One panel of a machine fence fills a gap of 535 mm between two posts. I need its horizontal members. There are three in the panel, at 150, 855 and 1,560 above the floor, so 60 a year.

Each one runs between two upright edge bars, 5 thick and 30 wide, that lie against the posts. It is welded to both. Wire mesh is welded to the side that faces the machine, in a plane 15 from the edge bars' centre line.

Worst case, a person leans on the middle of one member with 400 N. The panel is lifted off by hand, so keep it light. Indoor use.

Two edge bars take 10 mm of the gap, so the member is 525 mm long. It is sawn square from 30 × 30 × 1.5 mm tube in S235 and needs no holes.

The 30 mm depth puts the mesh side in its plane, 15 mm from the centre, and matches the edge bars' width. Square tube also gives a flat face for the mesh wires and a full outline to weld at each end.

With 400 N at the middle and the ends taken as free to turn, the moment is 400 × 525 / 4 = 52,500 N mm. The section modulus is about 1,500 mm³, so the stress is about 35 N/mm². The thin wall is ample, and each member weighs only about 0.7 kg. It is powder coated with the panel.

The part in build123d (millimetres):

```python
"""Narrow rail."""

from build123d import *

WIDE_WASHER = (6.4, 18, 1.6)
PACKING = WIDE_WASHER[2]  # room at each end of a weldment that goes between welded faces; wide washers fill it, as many as it takes
HALF = 920
POST_W = 160
OPENING = 2 * (HALF - POST_W)
FENCE_POST = 60
END_POST = 40
BAY = 1050
FENCE_RAIL = 30
STILE_T = 5
FENCE_LEFT = -4245
FENCE_FRONT = 60
INFEED_GATE = (840, 1760)
EXIT_GATE = (1890, 3930)
SIDE_START = 130
DOOR_GAP = 17
FENCE_END = FENCE_LEFT + 3 * BAY - (FENCE_POST - END_POST) / 2
SHORT = INFEED_GATE[0] - FENCE_FRONT - FENCE_POST - 2 * DOOR_GAP
REAR_GATE = (FENCE_LEFT + FENCE_POST + SHORT, -1690)  # the opening for empty pallets
SPANS = {"Bay": BAY - FENCE_POST, "Short": SHORT, "Wide": EXIT_GATE[0] - SIDE_START - (FENCE_POST + END_POST) / 2,
         "Narrow": FENCE_END - REAR_GATE[1] - (FENCE_POST + END_POST) / 2, "Rear": OPENING - 2 * PACKING}


def hollow_section(plane, w, h, wall, length):
    """A length of cold-formed tube, centred on the plane."""
    with BuildSketch(plane) as sketch:
        RectangleRounded(w, h, 2 * wall)
        RectangleRounded(w - 2 * wall, h - 2 * wall, wall, mode=Mode.SUBTRACT)
    extrude(sketch.sketch, amount=length / 2, both=True)


span = SPANS["Narrow"]

with BuildPart() as part:
    hollow_section(Plane.YZ, FENCE_RAIL, FENCE_RAIL, 1.5, span - 2 * STILE_T)

result = part.part
```
